- Gives a wheel's bearing housing a true face on a welded frame. The frame is 4 m long; our milling table takes 2 m.
- Datum: the point of the seat opposite the wheel's axis, s along the seat, positive toward the housing's corner.
- The housing's face is 60 mm wide and bears from s = −125 to 70, on a shim of 1.9 mm.
- A slot in the housing, 20.1 mm wide and 6.4 mm deep, takes a 20 × 12 × 80 mm parallel key centred at s = −15. The key stops sideways movement.
- The housing's lug is 28 mm thick, with a 22 mm hole at s = −106 for an M20 × 55 screw.
- Behind the seat, centred, runs the edge of a 25.4 mm web, which can be cut to suit.
- Loads: 45 kN pressing, 7.5 kN sideways.
- 960 a year.

Since the finished frame cannot go on the mill, each seat is machined first and then welded on; the shim takes up what welding moves. It starts as S355 flat bar, which welds to the web. The bar is sawn to 190 mm, and its face, keyway and thread are milled in one set-up.

The 60 mm width matches the housing and leaves 17 mm each side of the web for a fillet weld. It ends at s = 65, short of the housing's corner.

Thickness follows the screw: 55 − 28 − 1.9 leaves 25 mm of thread, so 30 mm holds it all. The keyway is 6 mm deep and 0.03 mm narrower than the key, which therefore sits tight. Over its 60 mm straight length, 7.5 kN presses the keyway's side with 21 MPa. Pressure on the face is only about 5 MPa.

The model, in build123d:

```python
"""Seat. The housing's shim bears on z = 0."""

from build123d import *

KEY_FIT = 0.03  # a key's seat is this much narrower (P9)
SEAT_KEY = (20, 12, 80, 6, 6.4)
HOUSING_W = 60
LUG_END = -125
SEAT_BOLT_AT = -106
SEAT_KEY_AT = -15
SEAT_END, SEAT_T = 65, 30
DOWN = (Align.CENTER, Align.CENTER, Align.MAX)


def holes(places, d):
    """Through holes along z."""
    with Locations(*places):
        Hole(d / 2)


# Machined first, welded in a jig and shimmed, since the frame is larger than the mill
with BuildPart() as seat:
    with Locations(((LUG_END + SEAT_END) / 2, 0)):
        Box(SEAT_END - LUG_END, HOUSING_W, SEAT_T, align=DOWN)
    with BuildSketch():
        with Locations((SEAT_KEY_AT, 0)):
            SlotOverall(SEAT_KEY[2], SEAT_KEY[0] - KEY_FIT)
    extrude(amount=-SEAT_KEY[3], mode=Mode.SUBTRACT)
    holes([(SEAT_BOLT_AT, 0)], 20)

result = seat.part
```
